The load platform of a 600 kg lifting robot rises 64.5 mm on folding arms, which also push it forward; a link on each side has to hold it lengthwise. Each link joins a fixed 20 mm pin to a 20 mm shaft on the platform. The shaft lies 340.5 mm ahead of the pin at both ends of the stroke, 32.25 mm below it when lowered and as much above it when raised. Sideways there are 13 mm between two planes: a lift arm rubs along the inner plane at the moving end, and the pin's post stands on the outer plane at the fixed end. With the platform low, the pull reaches 5 kN on each link. The joints must run without grease. Yearly need: 2,000.

Pin and shaft positions give √(340.5² + 32.25²) = 342 mm between centres. Over the stroke the link swings 5.4 degrees each way, and the platform shifts lengthwise by only 1.5 mm.

It is a flat bar shape, laser-cut from S355, faced on both sides to 10 mm and zinc plated. That leaves 3 mm of the 13 for bush flanges and play. Both eyes are reamed to 23 mm for flanged, PTFE-lined bushes of 20 mm bore.

Each flange belongs on the side where the eye has a neighbour: inward at the lift arm, outward at the post. So the 1.5 mm chamfer that clears the radius under the flange is on opposite faces at the two ends.

The eyes are 36 mm across and the shank 24, blended by 20 mm radii. At the eye about 128 mm² remain, so 5 kN gives 39 MPa; the shank has 21.

The model, in CadQuery:

```python
"""Side link."""

import math
import cadquery as cq

SIDE_LINK = 342
PIN_D = 20
EYE_R = 18
ROD_T = 10
ROD_W = 24
BUSH_FILLET = 1.5
BUSH_D = PIN_D + 3
OUTER_FLANGE = (0, 0, 0)  # the eye whose bush has its flange outward, on the post
INNER_FLANGE = (SIDE_LINK, 0, ROD_T)

# where the straight sides of the rod meet the round eyes
neck = math.sqrt(EYE_R**2 - (ROD_W / 2) ** 2)

link = (
    cq.Workplane("XY")
    .moveTo(neck, ROD_W / 2)
    .lineTo(SIDE_LINK - neck, ROD_W / 2)
    .threePointArc((SIDE_LINK + EYE_R, 0), (SIDE_LINK - neck, -ROD_W / 2))
    .lineTo(neck, -ROD_W / 2)
    .threePointArc((-EYE_R, 0), (neck, ROD_W / 2))
    .close()
    .extrude(ROD_T)
    .edges("|Z")
    .fillet(20)
)

# bores through the eyes, each with a lead-in at the top or below
link = (
    link.faces(">Z")
    .workplane(origin=(0, 0, 0))
    .pushPoints([(0, 0), (SIDE_LINK, 0)])
    .hole(BUSH_D)
)
link = link.faces("<Z").edges(cq.selectors.NearestToPointSelector(OUTER_FLANGE)).chamfer(BUSH_FILLET)
link = link.faces(">Z").edges(cq.selectors.NearestToPointSelector(INNER_FLANGE)).chamfer(BUSH_FILLET)

result = link
```
